- Turns the stroke of an air cylinder into the swing of a shaker's lid, 90° from open to shut.
- Datum: the hinge axis, with the lid open; x toward the shaker, z up to the cylinder.
- Hinge pin: 6 mm.
- Cylinder: its axis lies at x -11.5. It pushes down by 23 mm with 121 N.
- Two links, 18 mm between holes, hang from the rod on a pin at z 29.5. Their inner faces are 8.3 mm apart, and their lower pin is 4 mm.
- Lid plate: its top face is at z -8, and two M3 x 10 screws come up through it at x -7 and 7, reaching 5.2 mm past that face.
- The lid's pad is 70 mm from the hinge and should press with about 20 N.
- Daily rinsing; no oil.
- One per tool, 1,000 yearly.

For a quarter turn from a 23 mm stroke the arm must be 23 / (2 sin 45°) = 16.3 mm long. I set it at 45° above level when open, so its pin lies at x -11.5, z 11.5. When shut it lies at z -11.5, below the same line. The links then hang in line with the rod at both ends, and the cylinder feels no side force while the lid presses. The pad gets 121 x 11.5 / 70 = 20 N.

The shape is a flat profile 8 mm thick, which fits between the links with 0.15 mm a side: a 20 x 14 mm block on the lid plate, and an arm 10 mm wide with 3 mm of metal round its pin. At mid-stroke the arm bends with 121 x 16.3 N mm at most, about 15 MPa.

It is milled from plate, tumbled and anodised. I take 7075 because both pins turn straight in its holes, and it is harder than 6061. The M3 threads are 6.2 mm deep, which clears the screws' tips by 1 mm.

The model, in CadQuery:

```python
"""Lid crank. The links swing it through 90 degrees, and stand in line with the rod while the lid presses.

Drawn with the lid open, in the whole tool's coordinates: the hinge axis, the brief's datum, lies at x 41, z -106."""

from math import cos, radians
import cadquery as cq

PITCH = {2: 0.4, 2.5: 0.45, 3: 0.5, 4: 0.7, 5: 0.8, 6: 1, 8: 0.75, 12: 1, 16: 1.5, 25: 0.75, 30: 0.75}  # M8 and up are fine threads
STROKE = 25
HINGE_X, HINGE_Z, HINGE_D, CRANK_PIN_D, CRANK_T = 41, -106, 6, 4, 8
THROW = STROKE - 2
LID_Z = -122
LID_T = 8
CRANK_SCREWS = (34, 48)

base, length = LID_Z + LID_T, THROW / 2 / cos(radians(45))


def drilled(places, d, depth):
    return cq.Workplane("XY", origin=(0, 0, base)).pushPoints(places).circle(d / 2).extrude(depth)


def tapped(places, m, depth, pitches=2):
    """Blind threads, drilled that many pitches deeper than the tap goes."""
    return drilled(places, m, depth).union(drilled(places, m - PITCH[m], depth + pitches * PITCH[m]))


arm = (
    cq.Workplane("XZ", origin=(HINGE_X - THROW / 4, 0, HINGE_Z + THROW / 4))
    .slot2D(length + 10, 10, 135)
    .extrude(CRANK_T / 2, both=True)
)
pins = (
    cq.Workplane("XZ", origin=(HINGE_X, 0, HINGE_Z))
    .circle(HINGE_D / 2)
    .extrude(CRANK_T, both=True)
    .moveTo(-THROW / 2, THROW / 2)
    .circle(CRANK_PIN_D / 2)
    .extrude(CRANK_T, both=True)
)
crank = (
    cq.Workplane("XZ", origin=(HINGE_X, 0, base))
    .center(0, 7)
    .rect(20, 14)
    .extrude(CRANK_T / 2, both=True)
    .union(arm)
    .edges("|Y")
    .edges(cq.selectors.BoxSelector((HINGE_X - 11, -CRANK_T, HINGE_Z), (HINGE_X + 11, CRANK_T, base + 14.1)))
    .fillet(2.5)
    .cut(pins)
    .cut(tapped([(x, 0) for x in CRANK_SCREWS], 3, 6.2))
)

result = crank
```
